This arm carries one motor of a folding drone. Datum: pivot axis, underside z = 0, motor toward +x; sizes in mm.
- It turns on a post 5.4 across at the top, with 0.6° draft, between two lugs of the body with faces at z −0.1 and 9.6. The upper lug reaches up to 9 along the arm.
- The motor stands at x 82, z 7.9: base 14.4 across, three M1.6 threads on a 9.6 circle. Its 17 mm rotor starts 3.2 higher and turns clockwise, which the arm must show.
- Open, the arm rests on a flat stop in the plane x = 0, 6.7 to 9.2 from the pivot on the −y side. A push of 8 N at the motor puts 82 N there.
- It folds 129° anticlockwise. A spring nose of 1.45 radius presses at 219° when open and at 90° when folded, and must hold both.
- Five 0.85 wires run inside and leave upward beside the pivot.
- A separate cover, 1.1 thick, closes the underside. Its four pegs press into 1.6 holes at x 17 and 29, y ±3.7; three 1.4 × 5 thread-forming screws hold it at x 64, y 0 and at x 83, y ±6.9.
- A lamp board 13 × 6 × 0.8 lies inside, centred at x 46.7, with its underside at z 3.8. A rubber sleeve 3.6 across holds the wires at z 6.3, from x 15 to 31.
- 100,000 a year.

An arm that hides five wires and weighs little wants to be a thin channel, open below. It is moulded in ABS with 1.1 mm walls, 12.8 mm wide and 11.7 mm high, with bevelled upper edges.

At the root, a ring 9.5 mm high turns on the post with 0.2 mm of play. A solid heel reaches 9.2 mm from the pivot, and its stop face has no draft, so it meets the stop over its full height. Under 82 N its root sees about 7 MPa. A rib behind it leads the load to the bush.

Two notches 0.3 mm deep hold the spring at both ends of the fold. A ramp over the first lets the spring be pushed in from above. A curved slot beside the bush lets the wires out.

The motor's base lies in a well 2.7 mm deep. Ribs inside stiffen the walls and back the cover. A small pip on top marks the clockwise rotor.

The part in CadQuery (millimetres):

```python
"""Front arm left."""

import math
import cadquery as cq

RIB = 1.1
DRAFT = 1.0  # degrees, outer walls
RIB_DRAFT = 0.6  # degrees, ribs, bosses and cored holes
ARM_L, ARM_OPEN = 82, 39  # pivot to rotor; angle of the open arm to a line square across the drone
ARM_FOLD = 90 + ARM_OPEN
ARM_HALF, ARM_SIDE, ARM_TOP, ARM_FLAT, ARM_WALL = 6.4, 9.5, 11.7, 3.0, 1.1
POST_BORE = 5.6
POST_TUBE = 7.7
HEEL_R, HEEL_TIP, HEEL_ROOT = 9.2, 1.7, 4.2  # the open stop, between the lugs
NOTCH_DEEP = 0.3
NOTCH_D, NOTCH_RAMP = 3.2, (0.6, 2)  # the ramp, deep and high, leads the spring into its notch from above
WIRE_R, WIRE_SLOT, WIRE_GAP = 4.55, (118, 192), 1.1  # the wires rise through the ring into the upper lug
POD_R, POD_TOP = 10, 10.6
POD_NECK = 14
WELL_R, WELL_DEEP = 7.8, 2.7  # the motor's base lies sunk in the pod
COVER_T = 1.1
COVER_SEAT = 1.4
COVER_SCREWS = [(64, 0), (ARM_L + 1, 6.9), (ARM_L + 1, -6.9)]
LAMP_X = 46.7
LAMP_BOARD, LAMP_Z = (13, 6, 0.8), 3.8
ARM_RIBS = (17, 29)
COVER_PEGS = [(x, side * 3.7) for x in ARM_RIBS for side in (1, -1)]
PEG_D = 1.6
PEG_L = 3
MARK_X = 22
MARK_D = 1.8
MARK_DEEP = 0.2
PIP_D, PIP_H, PIP_X = 1.2, 0.3, 70  # a pip pairs the clockwise arms with their blades
SLEEVE_D = 3.6
SLEEVE_Z = 6.3
BELL_D = 17
MOTOR_PCD = 9.6
MOTOR_SEAT = POD_TOP - WELL_DEEP
BOSS_D = 3.4
PILOT = 1.1


def tan(degrees):
    return math.tan(math.radians(degrees))


def polar(radius, degrees):
    return radius * math.cos(math.radians(degrees)), radius * math.sin(math.radians(degrees))


def shrunk(points, by):
    """An anticlockwise polygon with each side moved inward."""
    corners, out = [cq.Vector(*p) for p in points], []
    for before, p, after in zip(corners[-1:] + corners, corners, corners[1:] + corners):
        a, b = (cq.Vector(0, 0, 1).cross(v.normalized()) for v in (p - before, after - p))
        q = p + (a + b) * (by / (1 + a.dot(b)))
        out.append((q.x, q.y))
    return out


def outline(points, z):
    return cq.Wire.makePolygon([cq.Vector(x, y, z) for x, y in points], close=True)


def skin(wires):
    return cq.Solid.makeLoft(wires, True)


def prism(points, root, tip, draft=RIB_DRAFT):
    """A drafted prism that has this outline at its tip and grows toward its root."""
    return skin([outline(shrunk(points, -abs(z - tip) * tan(draft)), z) for z in (root, tip)])


def rib(x0, x1, y0, y1, root, tip, draft=RIB_DRAFT):
    y0, y1 = sorted((y0, y1))
    return prism([(x0, y0), (x1, y0), (x1, y1), (x0, y1)], root, tip, draft)


def peg(x, y, d, root, tip, draft=RIB_DRAFT):
    """A drafted boss or cored hole, d across at its tip."""
    height = abs(tip - root)
    return cq.Solid.makeCone(d / 2 + height * tan(draft), d / 2, height, cq.Vector(x, y, root), cq.Vector(0, 0, tip - root))


def pilot(x, y, mouth, end):
    """A drafted hole for a small screw, which has its size at half its depth."""
    return peg(x, y, PILOT - abs(end - mouth) * tan(RIB_DRAFT), mouth, end)


def arm_plan(inset, z):
    inset += z * tan(DRAFT)
    half, pod, neck = ARM_HALF - inset, POD_R - inset, POD_NECK + inset
    turn = math.degrees(math.acos((half + neck) / (pod + neck)))
    start = ARM_L - polar(pod + neck, turn)[1]
    middle, meet = ((start + polar(neck, a)[1], half + neck - polar(neck, a)[0]) for a in (turn / 2, turn))
    return (
        cq.Workplane("XY", origin=(0, 0, z))
        .moveTo(0, half)
        .threePointArc((-half, 0), (0, -half))
        .lineTo(start, -half)
        .threePointArc((middle[0], -middle[1]), (meet[0], -meet[1]))
        .threePointArc((ARM_L + pod, 0), meet)
        .threePointArc(middle, (start, half))
        .close()
        .val()
    )


def arm_skin(inset=0):
    side, half = ARM_SIDE - inset, ARM_HALF - inset - (ARM_SIDE - inset) * tan(DRAFT)
    pod = POD_R - inset - side * tan(DRAFT)
    flat = ARM_FLAT - inset / 3
    ridge = (  # the bevelled back, cut away round the upper lug
        cq.Workplane("YZ")
        .polyline([(-half, side), (half, side), (flat, ARM_TOP - inset), (-flat, ARM_TOP - inset)])
        .close()
        .extrude(ARM_L - 3)
        .cut(peg(0, 0, 17.2 + 2 * inset, ARM_TOP + 1, side - 1, 8))
        .cut(prism([(-2, -8), (5 + inset, -8), (10 + inset, 8), (-2, 8)], ARM_TOP + 1, side - 1, 8))
        .cut(peg(ARM_L, 0, BELL_D + 0.8 + 2 * inset, ARM_TOP + 1, side - 1, 3))
    )
    foot = -1 - inset if inset else 0  # the room is open below
    body = cq.Workplane(obj=skin([arm_plan(inset, foot), arm_plan(inset, side)])).union(ridge)
    if not inset:  # the pod
        body = body.union(cq.Solid.makeCone(pod, pod - 0.5, POD_TOP - side, cq.Vector(ARM_L, 0, side), cq.Vector(0, 0, 1)))
    return body.cut(peg(ARM_L, 0, 2 * (WELL_R + inset), POD_TOP + 2, MOTOR_SEAT - inset, DRAFT))


def heel():
    """Meets the bottom shell's stop block with a face that has no draft."""
    root, lean = 1 - ARM_HALF, ARM_SIDE * tan(DRAFT)
    return skin([
        outline([(0, root), (0, less - HEEL_R), (HEEL_TIP - less, less - HEEL_R), (HEEL_ROOT - less, root)], z)
        for z, less in ((0, 0), (ARM_SIDE, lean))
    ])


def detent_notches():
    """For the arm open and folded, and the ramp over the first."""
    places = [polar(ARM_HALF - NOTCH_DEEP + NOTCH_D / 2, 180 + ARM_OPEN - fold) for fold in (0, ARM_FOLD)]
    ramp = peg(*places[0], NOTCH_D, ARM_SIDE + 0.1, ARM_SIDE - NOTCH_RAMP[1], math.degrees(math.atan2(*NOTCH_RAMP)))
    return [*[peg(x, y, NOTCH_D, ARM_SIDE + 0.1, -0.1, DRAFT) for x, y in places], ramp]


def arm_room():
    room = (
        arm_skin(ARM_WALL)
        .cut(peg(0, 0, POST_TUBE, 12, -3))
        .cut(rib(-0.3, HEEL_ROOT - 1.6, -7, -2.7, 12, -1))  # carries the heel's load to the bush
        .cut(rib(-7, -3.2, -1.5, 1.5, 12, -1).rotate(cq.Vector(0, 0, 0), cq.Vector(0, 0, 1), ARM_OPEN))  # backs the first notch
        .cut(rib(-1.5, 1.5, 5.05, 7, 12, -1))  # and the second
    )
    for x, y in COVER_PEGS:
        room = room.cut(peg(x, y, PEG_D + 2, 13, COVER_T)).cut(rib(x - 1.2, x + 1.2, y, 1.8 * y, 13, COVER_T))
    for x, y in COVER_SCREWS:
        room = room.cut(peg(x, y, BOSS_D - 0.2, 30, COVER_SEAT + RIB))
        if y:
            room = room.cut(rib(x - 1.2, x + 1.2, y, 1.6 * y, 30, COVER_SEAT + RIB + 0.3))
    for x in (*ARM_RIBS, LAMP_X - 5, LAMP_X + 5):  # ribs, notched for the wires; they back the cover and carry the lamp board
        foot = COVER_T if x in ARM_RIBS else COVER_T + RIB + 0.2
        way = SLEEVE_D / 2 - 0.1 if x in ARM_RIBS else 2.1
        notched = (
            cq.Workplane(obj=rib(x - ARM_WALL / 2, x + ARM_WALL / 2, -7, 7, 13, foot))
            .cut(rib(x - 2, x + 2, -3.15, 3.15, 0, LAMP_Z + LAMP_BOARD[2]))
            .cut(rib(x - 2, x + 2, -way, way, 0, SLEEVE_Z + SLEEVE_D / 2))
        )
        room = room.cut(notched)
    return room


def wire_way():
    """Way of the wires into the upper lug."""
    a0, a1 = WIRE_SLOT
    inner, outer = WIRE_R - WIRE_GAP / 2, WIRE_R + WIRE_GAP / 2
    return (
        cq.Workplane("XY", origin=(0, 0, ARM_SIDE))
        .moveTo(*polar(outer, a0))
        .threePointArc(polar(outer, (a0 + a1) / 2), polar(outer, a1))
        .tangentArcPoint(polar(inner, a1), relative=False)
        .threePointArc(polar(inner, (a0 + a1) / 2), polar(inner, a0))
        .tangentArcPoint(polar(outer, a0), relative=False)
        .close()
        .extrude(-ARM_WALL - 0.1)
    )


def arm():
    """The arm that folds anticlockwise."""
    link = (
        arm_skin()
        .union(heel())
        .cut(arm_room())
        .cut(peg(0, 0, POST_BORE, -1, ARM_SIDE))
        .cut(peg(0, 0, POST_BORE, -1, 0.4, 45))
    )
    for x, y in COVER_SCREWS:
        link = link.cut(pilot(x, y, COVER_SEAT, COVER_SEAT + 5.5))
    for x, y in COVER_PEGS:  # small holes that grip, and so have no draft
        link = link.cut(cq.Solid.makeCylinder(PEG_D / 2, COVER_T + PEG_L, cq.Vector(x, y, 0), cq.Vector(0, 0, 1)))
        link = link.cut(peg(x, y, PEG_D - 0.3, COVER_T + PEG_L, COVER_T + 2 * PEG_L, 2))
    round_mark = cq.Workplane("XY", origin=(MARK_X, 0, ARM_TOP)).circle(MARK_D / 2).circle(MARK_D / 4).extrude(-MARK_DEEP)
    link = link.cut(round_mark)
    for notch in detent_notches():
        link = link.cut(notch)
    # motor seat: screws, shaft end, wires
    seat = cq.Workplane("XY", origin=(ARM_L, 0, MOTOR_SEAT))
    shaft_end = seat.circle(2.4).extrude(-ARM_WALL - 0.1)
    wires = (
        cq.Workplane("XY", origin=(ARM_L - 5.8, 0, MOTOR_SEAT))
        .rect(3.4, 3.4)
        .extrude(-ARM_WALL - 0.1)
        .edges("|Z")
        .fillet(0.8)
    )
    screws = (
        cq.Workplane("XY", origin=(ARM_L, 0, MOTOR_SEAT))
        .polarArray(MOTOR_PCD / 2, 0, 360, 3)
        .circle(0.9)
        .extrude(-ARM_WALL - 0.1)
    )
    return link.cut(wire_way()).cut(shaft_end).cut(screws).cut(wires)


result = arm().union(peg(PIP_X, 0, PIP_D, ARM_TOP - 0.6, ARM_TOP + PIP_H, 10))
```
